- Function: hold and insulate three charging contacts at a robot's docking port, 30 A at about 50 V.
- Datum: centre of the port; x across, y up; sizes in mm.
- Contacts: 26 x 24 x 8, corners of 4.5, at x -40, 0 and 40, y -8, faces level with the front. Each has a 14 diameter stem, 14 long, which must stand 2 proud at the back for its cable.
- Support: four rubber mounts with M4 threads behind, at x ±64, y ±20.
- A 2 thick guard plate lies on the front; its 3.4 holes are at (±13, 18), (0, 18) and (±20, -22).
- A rubber seal, 162.4 x 66.4 outside, also lies on the front.
- Dock pins push on the contacts at each docking.
- One per robot, 400 a year.

Phenolic laminate insulates and keeps its shape if a contact runs warm. At 400 a year it is milled from sheet; a mould would cost more than it saves.

The block is 166 x 70 mm, which leaves the seal a full seat. The thickness follows from the contacts: an 8 mm pocket and 12 mm behind it make 20 mm, and the 14 mm stems then stand 2 mm out at the back. Each pocket has 0.15 mm of play per side, and its 4.5 mm corners suit a normal cutter. Between pockets 13.7 mm of laminate remains.

The four mounting holes are counterbored 4 mm deep, so the M4 heads lie flush. Five blind M3 threads hold the guard plate.

The part in FreeCAD (millimetres):

```python
"""Charging block."""

import math

import FreeCAD as App
import Part
from FreeCAD import Vector

CHARGER = (166, 70, 20)
CONTACT = (26, 24, 8)
CONTACT_PITCH = 40
BUFFER_GRID = (128, 40)
CONTACT_DROP = 8
CONTACT_GUARD_SCREWS = ((-13, 18), (0, 18), (13, 18), (-20, -22), (20, -22))
CONTACT_BOSS = 14
COARSE = {3: 0.5, 4: 0.7, 5: 0.8, 6: 1, 8: 1.25, 10: 1.5, 12: 1.75}
CLEAR = {3: 3.4, 4: 4.5, 5: 5.5, 6: 6.6, 8: 9, 10: 11}
DOWN = Vector(0, 0, -1)


def tan(degrees):
    return math.tan(math.radians(degrees))


def corners(width, length, z):
    return [Vector(i * width / 2, j * length / 2, z) for i in (-1, 1) for j in (-1, 1)]


def rounded_box(width, length, height, radius, center):
    """A box with round upright edges, centred on the point at its floor."""
    box = Part.makeBox(width, length, height, center - Vector(width / 2, length / 2, 0))
    upright = [e for e in box.Edges if e.BoundBox.ZLength > height / 2]
    return box.makeFillet(radius, upright)


def counterbored_hole(place, d, depth, counterbore):
    wide, deep = counterbore
    return [
        Part.makeCylinder(d / 2, depth, place, DOWN),
        Part.makeCylinder(wide / 2, deep, place, DOWN),
    ]


def tapped_hole(place, d, depth):
    """A blind hole. The d of a tapped hole is its thread."""
    pitch = COARSE[d]
    drill_d = round(d - pitch + 0.01, 1)
    # To the end of the drill's full diameter.
    drill_depth = depth + math.ceil(3 * pitch)
    point = drill_d / 2 / tan(59)
    return [
        Part.makeCylinder(d / 2, depth, place, DOWN),
        Part.makeCylinder(drill_d / 2, drill_depth - depth, place + DOWN * depth, DOWN),
        Part.makeCone(drill_d / 2, 0, point, place + DOWN * drill_depth, DOWN),
    ]


CONTACT_SEAT = CHARGER[2] - CONTACT[2]
CONTACT_POINTS = [Vector(k * CONTACT_PITCH, -CONTACT_DROP, CONTACT_SEAT) for k in (-1, 0, 1)]

block = Part.makeBox(*CHARGER, Vector(-CHARGER[0] / 2, -CHARGER[1] / 2, 0))
pockets = [rounded_box(CONTACT[0] + 0.3, CONTACT[1] + 0.3, CHARGER[2], 4.5, p) for p in CONTACT_POINTS]
block = block.cut(pockets)

holes = []
for place in corners(*BUFFER_GRID, CHARGER[2]):
    holes += counterbored_hole(place, CLEAR[4], CHARGER[2], (8, 4))
for x, y in CONTACT_GUARD_SCREWS:
    holes += tapped_hole(Vector(x, y, CHARGER[2]), 3, 9)
for place in CONTACT_POINTS:
    holes.append(Part.makeCylinder((CONTACT_BOSS + 0.5) / 2, CONTACT_SEAT, place, DOWN))
block = block.cut(holes).removeSplitter()

result = block
Part.show(result)
```
